- Rear pivot of a toy robot's ankle. A child pushes it in last and takes it out again by hand, with less than 25 N.
- Datum: the outer face of the foot bracket's rear cheek; depths run inward on the ankle's axis.
- Cheek: plain 4 mm hole, 2.95 thick.
- Gap of 0.4 to the leg's drive, whose face is at depth 3.35.
- Drive: blind 4 mm hole, 2.6 deep, widened to 5 mm over its first 0.8. It turns up to 100° about the pin.
- Load: up to 10 N across the pin, when the robot tips onto one heel.
- Outside the cheek there is free space.
- Indoors, no lubrication; 120,000 a year.

The pin must stay in the cheek while the drive turns on its tip. I use acetal, which springs and runs dry on plastic. The shank is 3.94 mm. Just past the cheek a barb on one side, 2.3 mm from the axis, opens into the gap and the drive's 5 mm widening, where it touches nothing that turns. The tip is 3.8 mm in the 4 mm hole and stops 0.3 mm short of its floor.

A 0.5 mm slit, from 0.3 to 0.8 mm off the axis, frees one barbed leg, which closes by the 0.3 mm that the barb needs. The slit starts 1.6 mm outside the cheek, runs through it and breaks out through the leg's side at depths 4.05 to 4.35, so the tip stays whole on a solid core. A 1.6 mm slit down the middle would leave two legs, each with some 0.42 mm³ of section modulus across the slit. A leg pressed toward it would have no backing and carry the 10 N alone, 6.5 mm from its root. That gives 155 MPa, and acetal yields at about 65 MPa. The core has some 2 mm³ and carries the whole tip at 33 MPa, even with no backing. It also reaches past the axis, so the cheek's hole stops it within 0.2 mm when it is pressed toward the slit. The barb's back is ramped at 45° so that it pulls out again; I estimate 6.5 N, half of what two such legs would give, to be tested. The loaded drive can drag the pin outward with 3 N at most, at a friction of 0.3. The 5.9 mm head has a groove 1.2 mm wide for a finger nail.

The mould parts lengthwise, so its halves form barb, groove and slit without slides.

The model, in OpenSCAD:

```openscad
// Pivot pin. Snaps into the rear cheek, and the drive turns on its tip. A finger nail in its groove pulls it out, with an estimated 6.5 N.

$fn = 96;

GRID = 6;
EASE = 0.05;  // each face lies this far inside its grid plane
BEAM = GRID - 2 * EASE;
HALF = BEAM / 2;
PIN = 3.94;
BARB = 4.6;
SLIT = [0.3, 0.8];  // off the axis, from the core to the leg
SLIT_MOUTH = 0.3;  // its width where it breaks out
SQUEEZE = 0.35;  // how far the leg gives
RAMP = (BARB - PIN) / 2;  // a barb's back leans by 45 degrees, so that the pin pulls out again
LEAD_IN = 0.3;
SERVO_HALF = 15;
PIVOT = 4;  // the drive's blind hole: diameter and depth
PIVOT_DEEP = 2.6;
REAR_CHEEK = [15.4, 18.35];

// Revolves [radius, z] points about z.
module turned(points) {
    rotate_extrude() polygon(points);
}

// Frees the leg from the core and breaks out through the leg's side, so that the core carries the whole tip.
module slit(root, leg_end) {
    core = SLIT[0];
    leg = SLIT[1];
    end = leg_end + SLIT_MOUTH;
    rotate([90, 0, 0])
        linear_extrude(height = 2 * GRID, center = true)
            polygon([[core, root], [leg, root], [leg, leg_end], [GRID, leg_end], [GRID, end], [core, end]]);
}

// Only the leg keeps its barb, which runs out toward the slit, so that the squeezed leg passes the hole.
module ease_barb(start, end) {
    translate([0, 0, start])
        linear_extrude(height = end - start)
            difference() {
                circle(r = GRID);
                circle(d = PIN);
                translate([SQUEEZE, 0]) circle(d = PIN);
            }
}

PIVOT_HEAD = -3.2;
NAIL_GROOVE = [-2, -0.8];
PIVOT_SLIT_ROOT = -1.6;

grip = REAR_CHEEK[1] - REAR_CHEEK[0];
tip = REAR_CHEEK[1] - SERVO_HALF + PIVOT_DEEP - 0.3;
journal = PIVOT / 2 - 0.1;
head = [
    [0, PIVOT_HEAD], [HALF, PIVOT_HEAD],
    [HALF, NAIL_GROOVE[0]], [PIN / 2, NAIL_GROOVE[0]],
    [PIN / 2, NAIL_GROOVE[1]], [HALF, NAIL_GROOVE[1]],
    [HALF, 0]
];

difference() {
    turned(concat(head, [
        [PIN / 2, 0], [PIN / 2, grip],
        [BARB / 2, grip + RAMP], [BARB / 2, grip + RAMP + 0.15],
        [journal, grip + 1.1], [journal, tip - LEAD_IN],
        [journal - LEAD_IN, tip], [0, tip]
    ]));
    slit(PIVOT_SLIT_ROOT, grip + 1.1);
    ease_barb(grip, tip);
}
```
